We need the pivot tube for a swinging roller carrier, under the fork of a pallet truck. It turns on a fixed 20 mm pin and joins two 12 mm arms that are welded to its ends.

From the middle of the pin: the arms' outer faces are 61 mm to each side, and fixed bosses follow at 61.5 mm. The pin runs in two bought lined bushes, each 23 mm outside and 25 mm long, one at each end. A push rod's eye passes parallel to the pin, with its surface 20.9 mm from the pin's axis. The rod's 28 mm tube runs from the middle of that eye, square to the pin; with the forks up it crosses over the pin, and its surface comes within 19.7 mm of the axis. The floor comes within 32 mm of the axis.

The pin carries up to 25 kN in all, mostly level, from the rod. The carrier swings through 45° at each lift. Dry floors, some dust. Quantity: 600 a year.

The rod sets the outside: at 34 mm diameter the hub keeps 3.9 mm from its eye and, with the forks up, 2.7 mm from its tube. With a 23 mm bore for the bushes, 5.5 mm of wall is left.

That wall is enough because the load hardly bends the tube. Each bush lies directly under an arm, so the force passes straight from arm to pin. The bushes see 25,000 / (2 x 20 x 25) = 25 MPa.

The hub is 122 mm long, flush with the arms' outer faces, and leaves 0.5 mm to each boss. It is turned from S355 bar, which welds well to the arms. Welding pulls the bore out of true, so it is drilled under size first and reamed through for both bushes afterwards. Chamfers of 0.5 mm lead the bushes in.

CAD program (CadQuery, mm):

```python
"""Carrier hub."""

import cadquery as cq

LEAD = 0.5  # lead-in of bores
PIN_SEAT = 23
CARRIER_T = 12
CARRIER_X = 49
CARRIER_HUB_D = 34
CARRIER_HALF = CARRIER_X + CARRIER_T

result = (
    cq.Workplane("XY", origin=(0, 0, -CARRIER_HALF))
    .circle(CARRIER_HUB_D / 2)
    .circle(PIN_SEAT / 2)
    .extrude(2 * CARRIER_HALF)
    .edges("%CIRCLE")
    .chamfer(LEAD)
)
```
